- The bending table of a busbar machine lies on two steel tubes, 50 x 100 mm with 5 mm walls. This part gives the table's screws a thread inside one tube, which can't be reached once the machine is built.
- Room: 40 mm wide and 90 mm high inside the tube, 997 mm long. Both ends are open until the frame is finished; then the end nearer the screws is closed.
- The tube's top wall has four 11 mm holes on its centre line, 32, 187, 317 and 472 mm from that end.
- The screws are M10 and reach 11 mm below the inner face of that wall.
- Load: each screw is tightened to about 25 kN. The table's weight presses on the tube itself, and the bending force stays within the bender.
- Indoor workshop, 5 to 40 °C.
- 400 a year.

Four M10 screws need a lasting thread in a place that no spanner reaches, so I weld one tapped bar under the tube's top wall. Four loose nuts would each have to be placed and held.

It is S235 flat bar, 30 x 10 mm, sawn to 504 mm and tapped. S235 welds readily to the tube.

- **10 mm thick.** The screws fill its whole thread. At 25 kN the thread sees 25,000 / (π x 10 x 10) = 80 MPa of shear. Tapped into the 5 mm wall alone it would see 160 MPa, above the roughly 135 MPa at which S235 yields in shear.
- **30 mm wide.** That leaves 5 mm on each side in the 40 mm tube, so it slides in easily.
- **504 mm long.** The outer holes lie 32 mm from both ends, so either end may lie flush with the tube's end, which sets the holes at 32, 187, 317 and 472 mm without measuring. A bar of 500 mm would keep only 28 mm at one end. Put in the wrong way round, it would have its threads 4 mm off the tube's holes, where the screws have only 0.5 mm to spare.

CAD program (FreeCAD, mm):

```python
"""Riser bar. Welded in under the top wall of the tube, the riser; the bending table's screws hold in it.

x = 0 lies 72 mm inside the tube's end nearer the screws, and x runs away from that end; y = 0 is the tube's centre line; z = 0 is the table's top, 35 mm above the bar.
"""

import FreeCAD as App
import Part
from FreeCAD import Vector

BENCH_L = 1480
TUBE_WALL = 5
RISER_CAP_T = 3
BEND_X, BEND_TABLE_T = -1405, 30
BEND_TABLE_SCREW_D = 10
BEND_TABLE_SCREW_XS = (-40, 115, 245, 400)
RISER_BAR = (504, 30, 10)  # 32 from the outer holes to both ends, so that either end may lie flush

(length, width, t), start, top = RISER_BAR, RISER_CAP_T - BENCH_L - BEND_X, -BEND_TABLE_T - TUBE_WALL
bar = Part.makeBox(length, width, t, Vector(start, -width / 2, top - t))
holes = [Part.makeCylinder(BEND_TABLE_SCREW_D / 2, t, Vector(x, 0, top - t)) for x in BEND_TABLE_SCREW_XS]
bar = bar.cut(holes)

result = bar
Part.show(result)
```
